Users switch a microscope between eyepieces and camera by pulling a small knob at the side of the tube. This part links that knob to the prism slide inside.

- The slide has an M3 thread, 8 mm deep, in its end face. The slide runs in its own dovetail and must move 18 mm.
- The way out is a fixed bush, 22 mm long with a 5.5 mm bore. With the slide pushed in, its end face is 18 mm from the bush's inner end.
- The knob has a reamed blind hole, 3.98 mm wide and 10 mm deep, and goes on last from outside.
- The knob meeting the bush ends the inward stroke; the slide meeting it ends the outward one.
- Normal pull 6 N; a hard tug against the stop 50 N.
- Touched daily, wiped with ethanol. 2,000 a year.

The stroke decides the length. Between slide and knob the rod must span the bush and the travel, 22 + 18 = 40 mm, so both shoulders are cut to that distance.

Ground 303 stainless bar of 5 mm is bought to size. It resists ethanol and fingers without a coating, and only its ends need work. In the 5.5 mm bore it has 0.25 mm of air all round. That is deliberate: the dovetail guides the slide, and a close bush would fight it.

The inner end has a 6 mm M3 thread with a relief of 2.3 mm diameter, so the 5 mm shoulder pulls up flat on the slide. The relief is the weakest section: 50 N / 4.2 mm² = 12 MPa.

The outer end is a knurled seat, 4.05 mm over the knurl and 8 mm long, pressed into the knob's 3.98 mm hole. With its 1 mm lead-in it stays clear of the hole's bottom, so the knob seats on the shoulder.

The part in OpenSCAD (millimetres):

```openscad
// Prism rod.

$fn = 96;

PRISM_TRAVEL = 18;
ROD_BUSH_L = 22;
ROD_END = 4.05;

end = PRISM_TRAVEL + ROD_BUSH_L;

// Revolves a closed outline of [diameter, height] about Z.
module turned(profile) {
    rotate_extrude()
        polygon([for (p = profile) [p[0] / 2, p[1]]]);
}

turned([
    [0, -6], [2.3, -6], [3, -5.6], [3, -1.1], [2.3, -1.1], [2.3, 0],
    [5, 0], [5, end],
    [ROD_END, end], [ROD_END, end + 8], [3.2, end + 9], [0, end + 9]
]);
```
